A servo tilts a box-shaped head by driving this wall.

Datum: the tilt axis; y to the rear, z up.
- End plates: inner faces at y = -21.5 and 17.5, with slots 3.25 x 6.75 mm at z = 2 and 21. An M3 x 12 screw comes through each at z = 11.5, for an ordinary nut.
- Servo horn: hub 7 mm, one arm 17 mm long and up to 5.6 mm wide, pointing forward. Its end face lies flush with the wall's inner face; the servo's gear cover is 4.2 mm outward from there.
- A clamping plate on the inner face has M3 screws at (13, 0) and (-8, 8).
- A second servo's horn screw, head 3.6 mm, faces the wall at (3.3, 23.5) and must be reachable with the head closed.
- Torque: 0.15 N m at stall. Yearly number: 1,000.

Because the horn must be flush inside, the wall's thickness decides the running gap outside. Laser-cut MDF of 3 mm leaves 1.2 mm to the gear cover.

The horn lies in a 7.3 mm hub hole and a 17.5 x 6 mm arm slot, which ends 4 mm short of the front edge. The clamping plate's screws are 13 and 11.3 mm from the axis, so stall loads each with about 0.15 / 0.0243 = 6 N.

Two 6.5 mm tabs at each end enter the end plates. Between them a captive-nut slot takes the screw.

A 4.2 mm hole at (3.3, 23.5) admits the screw head and its driver. A second hole of that size lies 10.6 mm ahead of it.

The model, in CadQuery:

```python
"""Head right wall."""

import cadquery as cq

T = 3  # MDF
LEAD_IN = 0.5  # on every tab
TAB = 6.5  # tabs to both sides of a screw
M3_CLEAR = 3.4
NUT_AF, NUT_H = 5.5, 2.4  # ISO 4032 M3
NUT_PLAY = 0.3
NUT_NECK = 3.2  # from a plate's edge to its captive nut
T_SLOT_DEPTH = 10
SERVO_L = 22.8
SERVO_NOSE = 6.1  # from the output to the case's nearer end
SERVO_OFFSET = SERVO_L / 2 - SERVO_NOSE  # from the case's middle to the output
HUB_D = 7
HUB_HOLE = HUB_D + 0.3
ARM_REACH = 17
ARM_ROOT_W = 5.6
ARM_SLOT_L, ARM_SLOT_W = ARM_REACH + 0.5, ARM_ROOT_W + 0.4
HORN_PLATE_HOLES = ((-13, 0), (8, 8))  # along and across the arm; their screws' heads pass the gear cover
COLLAR_R = 1
WALL_L, WALL_Y = 39, -2  # length and middle
HEAD_FLOOR_Z = -6.5
WALL_TOP = 30
WALL_SCREW_Z, WALL_TAB_PITCH = 11.5, 19
RELEASE_Z = 23.5
ACCESS_D = 4.2  # for a screwdriver to the release horn


def t_slots():
    """Screw channels and pockets for ISO 4032 M3 nuts, from both ends of the wall inward."""
    plane = cq.Workplane("XY", origin=(WALL_Y, WALL_SCREW_Z, 0))
    pocket = NUT_H + NUT_PLAY
    channels = plane.rarray(WALL_L - T_SLOT_DEPTH, 1, 2, 1).rect(T_SLOT_DEPTH, M3_CLEAR).extrude(T)
    pockets = (
        plane.rarray(WALL_L - 2 * NUT_NECK - pocket, 1, 2, 1)
        .rect(pocket, NUT_AF + NUT_PLAY)
        .extrude(T)
    )
    return channels.union(pockets)


def horn_seat(side):
    """Pilot for a horn's hub, room for its arm toward -x, and the horn plate's screw holes, one of them on that side of y."""
    hub = cq.Workplane("XY").circle(HUB_HOLE / 2).extrude(T)
    arm = cq.Workplane("XY").center(-ARM_SLOT_L / 2, 0).slot2D(ARM_SLOT_L, ARM_SLOT_W).extrude(T)
    screws = (
        cq.Workplane("XY")
        .pushPoints([(-along, side * aside) for along, aside in HORN_PLATE_HOLES])
        .circle(M3_CLEAR / 2)
        .extrude(T)
    )
    return hub.union(arm).union(screws)


def head_wall(top):
    """The wall with its tabs and nut slots, lying flat: x is the head's y, and y its z."""
    plate = (
        cq.Workplane("XY", origin=(WALL_Y, HEAD_FLOOR_Z, 0))
        .box(WALL_L, top - HEAD_FLOOR_Z, T, centered=(True, False, False))
        .edges("|Z")
        .edges(">Y")
        .fillet(COLLAR_R)
    )
    # each bar runs through the wall and makes a tab at both ends
    tabs = (
        cq.Workplane("XY", origin=(WALL_Y, WALL_SCREW_Z, 0))
        .rarray(1, WALL_TAB_PITCH, 1, 2)
        .rect(WALL_L + 2 * T, TAB)
        .extrude(T)
        .edges("|Z")
        .chamfer(LEAD_IN)
    )
    return plate.union(tabs).cut(t_slots())


access = (
    cq.Workplane("XY", origin=(WALL_Y, RELEASE_Z, 0))
    .rarray(2 * SERVO_OFFSET, 1, 2, 1)
    .circle(ACCESS_D / 2)
    .extrude(T)
)

result = head_wall(WALL_TOP).cut(horn_seat(1)).cut(access)
```
